Near the narrow end of a turbine's spiral case, the case wall is to be tied to the flat ring beside it by a second path, besides the weld along its lip.

Datum: the horizontal axis of the case section, at the tie's middle. "Inward" means toward the turbine shaft.

- Case section: a nearly cylindrical steel cone, 168 mm outside, 4.76 mm wall, half angle 1.7°.
- Ring: flat steel, top face 48 mm above the datum. The case wall meets it 63 mm inward.
- A removable cover begins 120 mm inward, and must lift straight up past the tie.
- At 1.5 bar proof the case wall pulls with 0.15 × 79 = 12 N per mm of length. The tie should be able to take that over its own width.
- Water drips onto this spot and must be able to run away.
- One per turbine, 100 turbines a year.

The tie works best if it pulls in line with the case wall. I lay a flat strap tangent to the cone's upper inner shoulder, where the wall slopes at 30°, and let it run straight down to the ring. It needs no bend, and the pull runs along the wall, beside it by only the lap of one plate on the other.

That geometry gives the length. The strap touches the cone 73 mm above the datum and falls 25 mm to the ring, so it's 49 mm long. It lands about 85 mm inward, well short of the cover at 120 mm.

It's 94 mm wide, so the load is 12 × 94 = 1.1 kN. In 4.76 mm plate, the same thickness as the case wall, that is 1.1 kN / 447 mm² = 2.5 MPa. The lap puts the middles of strap and wall 4.9 mm apart, which bends them. Even if the strap takes all of that, it adds 12 × 4.9 / (4.76² / 6) = 16 MPa. The sum of 18 MPa is still far below the 235 MPa at which S235 yields.

Both short sides stay open, and the small channel under the strap can drain. The piece is a plain rectangle of S235, laser cut, welded along its upper and lower edges and painted with the case.

The part in build123d (millimetres):

```python
"""Tail strap. Ties the upper stay ring to the shoulder of the tail.
Drawn flat, not from the brief's datum: the origin is the middle of its upper edge, on the face toward the case.
Y points up the slope, and Z away from the case."""

import functools
import math
from build123d import *

PLATE_5 = 4.76
PLATE_6 = 6.35
WELD_GAP = 0.1
CASE_Z = 328
INLET_R = 150 + PLATE_6
INLET_Y = 438
SEAMS = [  # wrap angle, radius to the section's middle, outside radius of the section
    (0, INLET_Y, INLET_R), (13, 433, 153), (34.5, 425, 148), (54.5, 418, 141), (74.5, 413, 135), (95, 409, 128),
    (117, 408, 125), (138, 408, 121), (158, 405, 116), (178, 402, 112), (198, 399, 108), (218, 396, 103),
    (238, 392, 98), (258, 388, 92), (278, 385, 87), (304, 376, 82), (347, 350, 76)]
FLANGE_X = 531
PIPE_END_X = FLANGE_X + 9
STRAP_SHELL, STRAP_X, STRAP_WIDTH, STRAP_SLOPE = 15, 110, 94, 30
RING_TOP = 376


def seam_middle(k):
    wrap, reach, _ = SEAMS[k]
    return Vector(0, -reach, CASE_Z).rotate(Axis.Z, -wrap)


@functools.cache
def cone(n):
    """Frame (X downstream, Y outward), length, first radius and half angle of shell n; 0 is the inlet pipe.
    Neighbours touch one sphere at their seam, so they meet in a flat mitre."""
    start, r = (seam_middle(n - 1), SEAMS[n - 1][2]) if n else (Vector(PIPE_END_X, -INLET_Y, CASE_Z), INLET_R)
    run = seam_middle(n) - start
    return Plane(start, x_dir=run, z_dir=(0, 0, 1)), run.length, r, math.asin((r - SEAMS[n][2]) / run.length)


def cone_radius(n, x, depth=0):
    _, _, r, taper = cone(n)
    return (r - depth) / math.cos(taper) - x * math.tan(taper)


def strap_plane():
    """Tangent to the tail's inner shoulder: X level, Y up the slope."""
    frame, _, _, taper = cone(STRAP_SHELL)
    across = Vector(0, 0, 1).rotate(Axis.X, STRAP_SLOPE)
    normal = across * math.cos(taper) + Vector(math.sin(taper), 0, 0)
    touch = Vector(STRAP_X, 0, 0) + across * cone_radius(STRAP_SHELL, STRAP_X, -WELD_GAP)
    return Plane(frame.location * Plane(touch, x_dir=Vector(0, 0, 1).cross(normal), z_dir=normal).location)


plane = strap_plane()
with BuildPart() as strap:
    with BuildSketch():
        Rectangle(STRAP_WIDTH, (plane.origin.Z - RING_TOP) / plane.y_dir.Z, align=(Align.CENTER, Align.MAX))
    extrude(amount=PLATE_5)

result = strap.part
```
